Upper shell of a stackable four-pole plug for toy motors. Datum: the centre of the 16 × 16 mm socket area, on the socket's face; the lead leaves toward −x.

1. Two plugs sit side by side at 16 mm centres.
2. Another plug must fit on top. It needs a ridge 4.8 × 12.8 mm, 1.8 mm high, centred at x = −4, and 4.8 mm studs at x = 4, y = ±4.
3. Four bronze contacts, 0.2 mm thick and 2.2 mm wide, stand against the ridge at y = ±3, with outer faces 2.1 mm from its middle. A finger presses each with 0.9 N.
4. The lead is a ribbon of four 1.4 mm cores. Its inner two must spread apart to reach the far contacts.
5. A base snaps in from below by barbs on both sides: 3 mm long at x = ±4, undersides at 3.2 mm; 1.2 mm long at x = −10.4, undersides at 2.4 mm. Its rib, topping out at 3.5 mm, must clamp the lead.
6. 150,000 a year.

The shell is a 15.8 mm square box, 6.4 mm high, which leaves 0.2 mm to the next plug. A nose 5.5 mm long and 8.4 mm wide houses the lead and the rear barbs. Walls are 1.15 mm.

The top repeats the socket: ridge, and two studs opposite. Recesses in the ridge back the four contacts against their fingers, and slits in the roof beneath grip the strips.

Inside, a 1.8 mm post hangs from the roof at x = −3 and parts the two inner cores. The lead's mouth is 6.0 mm wide for 5.6 mm of ribbon. Its upper edge is at 4.68 mm, so 1.15 mm remains over the base's rib, and the 1.4 mm cores are squeezed.

Six windows, 1.2 mm high, catch the barbs.

ABS keeps the studs' size and is stiff enough to hold the base. Two mould halves open up and down, and one slide on each side forms the windows.

The part in CadQuery (millimetres):

```python
"""Plug body."""

from math import radians, tan
import cadquery as cq

PITCH = 8.0
STUD, STUD_HEIGHT = 4.8, 1.7
DRAFT = 0.6
LEAD_IN = 0.3


def block(x, y, z):
    """A box between pairs of coordinates."""
    return cq.Workplane(origin=(min(x), min(y), min(z))).box(*(abs(b - a) for a, b in (x, y, z)), centered=False)


def post(d, start, end, at, taper=DRAFT):
    """A round post along Z that is d across at its start, and shrinks toward its end, below it."""
    tip = d / 2 - (start - end) * tan(radians(taper))
    return cq.Workplane(obj=cq.Solid.makeCone(tip, d / 2, start - end, pnt=cq.Vector(*at, end)))


CORE = 1.4
PINCH = 1.15  # the gap that grips the lead
LEAF = 0.2
RIDGE, RIDGE_AT = (4.8, 12.8, 1.8), -PITCH / 2  # the keyed ridge of a socket
BLADE, CONTACT_FACE, CONTACT_Y = 2.2, 2.1, 3.0  # its four contacts: their width, and their outer faces and middles from the middle of the ridge
PLUG_HEIGHT = 6.4
PLUG_WALL = 1.15
PLUG_FLOOR = 3.4
PLUG_LEAD = PLUG_FLOOR + CORE / 2
CONTACTS = [(sx, sy) for sx in (-1, 1) for sy in (-1, 1)]
PLUG = 2 * PITCH - 0.2
PLUG_NOSE = (5.5, 8.0)


def contact_slot(sx, sy, across, z, along):
    """A box at one contact, between pairs of distances from the middle of the ridge."""
    return block([RIDGE_AT + sx * x for x in across], [sy * y for y in along], z)


def outlet(groove=1.4):
    """What stands on the face of a socket or on top of a plug: the ridge, with its bowed ends, and two studs."""
    ridge = (
        cq.Workplane()
        .circle(RIDGE[1] / 2)
        .extrude(RIDGE[2])
        .intersect(cq.Workplane().rect(RIDGE[0], 2 * RIDGE[1]).extrude(RIDGE[2]))
        .edges("|Z")
        .fillet(0.6)
        .cut(cq.Workplane().rect(groove, RIDGE[1] - 2.6).extrude(RIDGE[2]).edges("|Z").fillet(0.4))
        .translate((RIDGE_AT, 0, 0))
    )
    studs = (
        cq.Workplane()
        .pushPoints([(PITCH / 2, -PITCH / 2), (PITCH / 2, PITCH / 2)])
        .circle(STUD / 2)
        .extrude(STUD_HEIGHT)
        .faces(">Z")
        .edges()
        .fillet(LEAD_IN)
    )
    return ridge.union(studs)


def contact_seats(thickness, wall):
    """The recesses in which the ridge backs its four contacts, and the slits that grip them in the wall under it."""
    back, near, far = CONTACT_FACE - thickness, CONTACT_Y - BLADE / 2, CONTACT_Y + BLADE / 2
    recesses = [contact_slot(sx, sy, (back, RIDGE[0]), (0, RIDGE[2]), (near - 0.2, far + 0.2)) for sx, sy in CONTACTS]
    return recesses + [contact_slot(sx, sy, (back, CONTACT_FACE - 0.02), (-wall - 0.1, 0), (near + 0.02, far - 0.02)) for sx, sy in CONTACTS]


PLUG_BARBS = [(-PITCH / 2, PLUG / 2, 3.0, 3.2), (PITCH / 2, PLUG / 2, 3.0, 3.2), (-10.4, PLUG_NOSE[1] / 2 + 0.2, 1.2, PLUG_FLOOR - 1)]


def plug_prism(inset, height):
    """The plan of the plug, square with a nose, drawn up from the ground and shrinking by the draft."""
    length = PLUG / 2 + PLUG_NOSE[0] - inset  # the nose starts from the middle of the square
    square = cq.Workplane().rect(PLUG - 2 * inset, PLUG - 2 * inset).extrude(height, taper=DRAFT)
    nose = cq.Workplane().center(-length / 2, 0).rect(length, PLUG_NOSE[1] + 0.4 - 2 * inset).extrude(height, taper=DRAFT)
    return square.union(nose)


def plug_windows(side, depth, reach):
    return [block((x - length / 2 - 0.2, x + length / 2 + 0.2), (side * (half - depth), side * reach), (z - 0.1, z + 1.1)) for x, half, length, z in PLUG_BARBS]


ceiling = PLUG_HEIGHT - PLUG_WALL
body = (
    plug_prism(0, PLUG_HEIGHT)
    .cut(plug_prism(PLUG_WALL, ceiling))
    .union(post(1.8, ceiling + 0.1, PLUG_FLOOR + 0.2, (RIDGE_AT + 1, 0), 3))  # spreads the inner cores to the far contacts
    .union(outlet(groove=1.9).translate((0, 0, PLUG_HEIGHT)))
)
for seat in contact_seats(LEAF, PLUG_WALL):
    body = body.cut(seat.translate((0, 0, PLUG_HEIGHT)))
for s in (-1, 1):
    for window in plug_windows(s, PLUG_WALL + 0.2, PLUG):
        body = body.cut(window)
body = body.cut(block((-PLUG, -PLUG / 2 - PLUG_NOSE[0] + 1.2), (-2 * CORE - 0.2, 2 * CORE + 0.2), (0, PLUG_LEAD + PINCH / 2)))

result = body
```
